Technicians swap plug-in modules in our heater controller without seeing the socket behind. Each module's circuit card, 1.6 mm thick, stands on edge and slides in between two of these guides, one below and one above.

The guide sits on a 1.5 mm steel plate with two openings at 176 mm centres along the card's path, each 4 mm along the path and 6.4 mm across it. The card's edge runs 11.5 mm from the plate's near face. A shield on the module passes 15 mm from that face, so the guide must stay below it. Behind the plate only 1.5 mm is free.

The socket takes the plugging force; the guide steers the card and bears the module's weight, roughly 0.5 kg. Mains parts are close by, and the cooling air comes in at up to 45 °C. It must fit without tools. One machine uses 60, so 12,000 a year.

At 12,000 a year a mould pays, and moulding gives groove and snap hooks in one piece. PA6 is tough enough for the hooks, and the V0 grade puts itself out, which matters beside mains parts.

The groove is 2 mm wide at its floor, so a 1.6 mm card slides with 0.4 mm of play. Its floor lies 11.15 mm above the plate, 0.35 mm off the card. The walls end at 14.15 mm, 0.85 mm short of the module's shield. Both mouths flare to about 3.6 mm to catch a card pushed in blind, and equal ends let the guide go in either way round.

Each hook is a leg about 1.7 mm thick that bends over 11 mm. Its 0.6 mm barb strains it by 1.5 x 1.7 x 0.6 / 11.15² = 1.2%, which PA6 stands easily. The tips end 1.4 mm behind the plate, inside the 1.5 mm allowed.

The mould parts at the catches, with draft both ways, so the barbs need no slides. A hollow underside keeps the walls near 1.6 mm.

The part in CadQuery (millimetres):

```python
"""Card guide. An H section for 1.6 mm boards, with a snap hook at each end. Origin: middle of its sole."""

from math import radians, tan
import cadquery as cq

SHEET = 1.5
TIER_H = 155
BAND_H = 10
PANEL_H = TIER_H - BAND_H
MID_Z = PANEL_H / 2
CARD_H = 116
GUIDE_L = 180
GUIDE_W = 5.6
GUIDE_WALL = 1.6
GROOVE_W, GROOVE_D, GROOVE_R = 2, 3, 0.4
CARD_PLAY = 0.35
GUIDE_FLOOR = MID_Z - CARD_H / 2 - CARD_PLAY - 2 * SHEET  # the groove's floor above the guide plate
GUIDE_TOP, GUIDE_CATCH, GUIDE_TIP = GUIDE_FLOOR + GROOVE_D, -SHEET - 0.1, -SHEET - 1.4
BARB = 0.6
GUIDE_DRAFT = (GUIDE_TOP - GUIDE_CATCH) * tan(radians(1))


def guide_outline():
    """The card guide's cross section, drafted both ways from the catches."""
    side = GUIDE_W / 2
    right = [(side, GUIDE_TIP), (side + GUIDE_DRAFT, GUIDE_CATCH), (side, GUIDE_TOP)]
    left = [(-x, y) for x, y in reversed(right)]
    return cq.Sketch().polygon([*right, *left, right[0]])


def mouth_outline(flare):
    """The groove's cross section in its mouth, centred on the guide's top."""
    return (
        cq.Sketch()
        .trapezoid(GROOVE_W + 0.4 + 2 * flare, 2 * (GROOVE_D + flare / 2), 88, angle=180)
        .vertices("<Y")
        .fillet(GROOVE_R)
    )


top, catch, tip, lean = GUIDE_TOP, GUIDE_CATCH, GUIDE_TIP, GUIDE_DRAFT
web, end, hook = GUIDE_FLOOR - GUIDE_WALL, GUIDE_L / 2, GUIDE_L / 2 - GUIDE_WALL

side = (
    cq.Sketch()
    .polygon([(0, 0), (hook - 3, 0), (hook - 2.5, web), (hook - lean, web), (hook, tip), (end - 0.2, tip),
              (end + BARB, catch), (end, catch), (end - lean, top), (0, top), (0, 0)])
    .vertices(">>Y[-2]")
    .fillet(GUIDE_WALL / 2)
)
section = (
    guide_outline()
    .push([(0, GUIDE_FLOOR + GROOVE_D / 2)])
    .trapezoid(GROOVE_W + 0.2, GROOVE_D, 88, angle=180, mode="s")
    .reset()
    .vertices(">>Y[-2]")
    .fillet(GROOVE_R)
)
hollow = (
    cq.Sketch()
    .trapezoid(GUIDE_W - 2 * GUIDE_WALL + 0.6, web, 89)
    .vertices(">Y")
    .fillet(GUIDE_WALL / 4)
)

guide = (
    cq.Workplane("YZ")
    .placeSketch(side)
    .extrude(GUIDE_W, both=True)
    .mirror("XZ", union=True)
    .intersect(cq.Workplane("XZ").placeSketch(section).extrude(GUIDE_L, both=True))
    .cut(cq.Workplane("XZ", origin=(0, 0, web / 2)).placeSketch(hollow).extrude(hook - 2, both=True))
)

# The mouths of the groove flare to lead the card in.
mouth = (
    cq.Workplane("XZ", origin=(0, end, top))
    .placeSketch(mouth_outline(0.8), mouth_outline(-0.1).moved(cq.Location(cq.Vector(0, 0, 8))))
    .loft()
)
guide = guide.cut(mouth).cut(mouth.mirror("XZ"))

result = guide
```
